This arm joins a drone's fold hinge to a motor and carries a landing leg. Datum: inner end, on the centre line; distances outward, heights up, mm.

- Hinge block: a 17.7 square plug, bonded 59.5 deep with a 0.15 bond line. Its shoulder is at 0.
- Motor mount: the same plug, 47 deep, shoulder at 298. It is crossed by a 4.75 sleeve at 257, height 5.
- Leg brackets lie flat on both sides. M3 bolts cross at 17 and 55, height 5, through the hinge block. A 4.75 sleeve crosses at 104.5, height -6.5, and an M2 screw end reaches the wall at 101, height 4.
- Three 3 mm motor leads run inside.
- Thrust: 44 N up, 29.5 beyond the outer end.
- Touchdown: the leg's brace pushes at 104.5 with 377 N up and 231 N outward.
- Outdoors, low cost.
- 300 a year.

Flat brackets and square plugs call for a square tube. The plug and its bond line set the inside at 18 mm, and a 1 mm wall makes it 20 mm outside.

Touchdown is the hard case. Where the hinge plug ends, the brace bends the tube with 377 × 45 + 231 × 6.5 = 18.5 N m. On 458 mm³ that is 40 MPa, plus 3 MPa of direct load. 6061-T6 carries this easily. Under full thrust the outer end region bends up by less than 2 mm. Carbon tube would be lighter but dearer.

The tube is sawn to 298 mm and cross-drilled in a jig, which suits 300 a year. Bolts that cross the hinge plug get 3.2 mm holes. The two sleeved bolts get 4.8 mm, so their sleeves pass through and keep the walls from being crushed. The M2 screw end gets a 2.5 mm hole. The finish is black anodising.

The model, in build123d:

```python
"""Front boom. x runs outward from the drone's centre, so the tube's inner end, the brief's datum, is at x = 105. z is up from the centre line."""

from functools import cache
from build123d import *

M3_CLOSE = 3.2
TUBE, TUBE_WALL = 20, 1
FRONT_TUBE = (105, 403)
TAIL_TUBE = (-78, 377)
PLUG_BOLT = 41
BOLT_Z = 5
GROMMET_HOLE = 10
CRUSH_D = 4.8
DRAIN_Y = -57
DRAIN_D = 3
CLAMP_YS = (-68, 92)
CLAMP_PIN_HOLE = 3.1
BRACE_PIVOT = Vector(209.5, -6.5)
SPRING_ANCHOR = Vector(206, 4)
BRACKET_BOLTS = [Vector(122, BOLT_Z), Vector(160, BOLT_Z)]
ANCHOR_CLEAR_D = 2.5
DOWN = (Align.CENTER, Align.CENTER, Align.MAX)


def sleeved_bolts(start):
    """The leg's bolts that cross the tube where no hinge block fills it. The tail boom has no hinge block."""
    return [*BRACKET_BOLTS, BRACE_PIVOT] if start == TAIL_TUBE[0] else [BRACE_PIVOT]


def boom_holes(start, end):
    bolts = [(spot, CRUSH_D if spot in sleeved_bolts(start) else M3_CLOSE) for spot in (*BRACKET_BOLTS, BRACE_PIVOT)]
    return [*bolts, (Vector(end - PLUG_BOLT, BOLT_Z), CRUSH_D), (SPRING_ANCHOR, ANCHOR_CLEAR_D)]


@cache
def make_boom(start, end, lead=None):
    with BuildPart() as boom:
        with BuildSketch(Plane.YZ.offset(start)):
            RectangleRounded(TUBE, TUBE, TUBE_WALL)
            Rectangle(TUBE - 2 * TUBE_WALL, TUBE - 2 * TUBE_WALL, mode=Mode.SUBTRACT)
        extrude(amount=end - start)
        with BuildSketch(Plane.XZ):
            for spot, d in boom_holes(start, end):
                with Locations(spot):
                    Circle(d / 2)
        extrude(amount=TUBE, both=True, mode=Mode.SUBTRACT)
        if lead:
            with Locations((lead, -TUBE / 2, 0)):
                Cylinder(GROMMET_HOLE / 2, TUBE, rotation=(90, 0, 0), mode=Mode.SUBTRACT)
            with Locations(*[(r, 0) for r in CLAMP_YS]):
                Hole(CLAMP_PIN_HOLE / 2)
            with Locations((DRAIN_Y, 0)):
                Cylinder(DRAIN_D / 2, TUBE, align=DOWN, mode=Mode.SUBTRACT)
    return boom.part


result = make_boom(*FRONT_TUBE)
```
